This is the right-hand wall of the water trough round a stone router's table, a painted steel weldment that must hold water and stop spray. Measured from the bed's front (y), the trough floor's top (z) and the wall's inner face (x, outward), it meets the floor from y = 160 to 3123; a cross tube in front of that, with its top at z = 17 and a rear corner of radius 12; a front lip whose rear face is at y = 30 and whose top is at z = 77; and a rear wall at y = 3120 to 3123 with a rim at z = 122. The gantry passes at x = 35 and above z = 150, and 120 walls are needed a year.

The wall has to seal against four neighbours and stay clear of the gantry. I cut it from 3 mm S235 by laser, so its lower edge can follow the cross tube, round corner included, and leave a close gap for a watertight weld.

The top runs level at 122 mm, to meet the rear wall's rim, and from y = 120 slopes down to the lip at 77. A bare edge 3 m long would be sharp and would wave, so it is folded outward into a rim 22 mm wide. That leaves 13 mm to the passing gantry. One fold can't follow the bend in the top edge, so the rim is two flanges, each stopping 3 mm short of the knee. The rear end runs on to y = 3123 and covers the edge of the rear wall, which gives the corner weld a seat.

The part in CadQuery (millimetres):

```python
"""Trough wall right. The wall on the right (1) or left (-1), with its rim folded outward; it follows the ledge's round corner, and slopes down to the front lip."""

import math
import cadquery as cq

RIGHT = (1, 0, 0)
BED_BOTTOM = 540
LEDGE = (160, 80, 6)
LIP = (30, 60, 3)
CROSS_MEMBER = (80, 60, 4)
TROUGH_T = 3
TROUGH_REAR = 3120
TROUGH_FLOOR = BED_BOTTOM + CROSS_MEMBER[1] + TROUGH_T
RIM_Z, RIM_WIDTH, RIM_KNEE_Y = 725, 22, 120

t, rim, ledge, root = TROUGH_T, RIM_Z - TROUGH_FLOOR, BED_BOTTOM + LEDGE[1] - TROUGH_FLOOR, 2 * TROUGH_T
toe = cq.Vector(0, LIP[0], ledge + LIP[1])
knee = cq.Vector(0, RIM_KNEE_Y, rim)
rear = cq.Vector(0, TROUGH_REAR + t, rim)
slope = math.atan2(knee.z - toe.z, knee.y - toe.y)
corner = 2 * LEDGE[2]

wall = (
    cq.Workplane("YZ")
    .moveTo(toe.y, ledge)
    .lineTo(LEDGE[0] - corner, ledge)
    .tangentArcPoint((LEDGE[0], ledge - corner), relative=False)
    .lineTo(LEDGE[0], 0)
    .lineTo(rear.y, 0)
    .lineTo(rear.y, rim - root)
    .lineTo(knee.y + root * math.tan(slope / 2), rim - root)
    .lineTo(toe.y, toe.z - root / math.cos(slope))
    .close()
    .extrude(t)
)

for start, end, gaps in ((toe, knee, (1, 3)), (knee, rear, (3, 0))):
    way = (end - start).normalized()
    edge = cq.Plane(origin=start + way * gaps[0], xDir=cq.Vector(*RIGHT).cross(way), normal=way)
    # The section of a folded sheet, with its outside along the local axes
    fold = (
        cq.Workplane(edge)
        .moveTo(-root - 1, 0)
        .lineTo(-root, 0)
        .tangentArcPoint((0, root), relative=False)
        .lineTo(0, RIM_WIDTH)
        .lineTo(-t, RIM_WIDTH)
        .lineTo(-t, root)
        .tangentArcPoint((-root, t), relative=False)
        .lineTo(-root - 1, t)
        .close()
        .extrude((end - start).Length - sum(gaps))
    )
    wall = wall.union(fold)

result = wall
```
